- Links a hand lever inside a small wire feeder to a roller arm outside it, so that both swing together.
- Lengths are measured from the outer face of the right-hand wall.
- Walls from 0 to 8 and from 62 to 70, each with a reamed bore of 6 in which the part turns.
- The lever's hub fills the room between them, bore 6. An M4 set screw in it, at 48, must carry the torque and come loose again for service.
- The arm sits from 70.5 to 74.5, with a bore of 5.92.
- Up to 1.4 N m, through 6.4 degrees, a few times per spool.
- Flux fumes, no oiling. One per machine, 400 a year.

One straight diameter can serve every seat. Ground to 5.95, the shaft has 0.05 of play in the walls and lever and is 0.03 tight in the arm. A plain cylinder can be ground centreless, with no shoulders to hold.

It is cut from drawn 303 bar to 74.5, so it ends flush with the wall on one side and the arm on the other. Chamfers of 0.4 lead it into the bores.

The set screw gets a flat, 8 long and about 0.5 deep, centred at 48. The flat stops the lever from turning on the shaft, and the mark the screw leaves lies below the round surface, so the shaft still draws out through the hub.

Torsion in the round section is 16 × 1,400 / (π × 5.95³) = 34 MPa, so the diameter follows from the bores and from stiffness, not strength.

CAD program (CadQuery, mm):

```python
"""Rocker shaft."""

import cadquery as cq

SHAFT_FLAT = 0.5
CASE_X = (-383, -313)
GEAR_X = CASE_X[0] - 5
ROCKER_D = 6
ROCKER_PLAY = 0.05
LEVER_SCREW_X = -361

r, length, flat = (ROCKER_D - ROCKER_PLAY) / 2, CASE_X[1] - GEAR_X - 0.5, CASE_X[1] - LEVER_SCREW_X

shaft = cq.Workplane("XY").circle(r).extrude(length).edges("%CIRCLE").chamfer(0.4)
flat_cut = (
    cq.Workplane("XY", origin=(0, SHAFT_FLAT - ROCKER_D, flat))
    .box(ROCKER_D, ROCKER_D, 8)
)

result = shaft.cut(flat_cut)
```
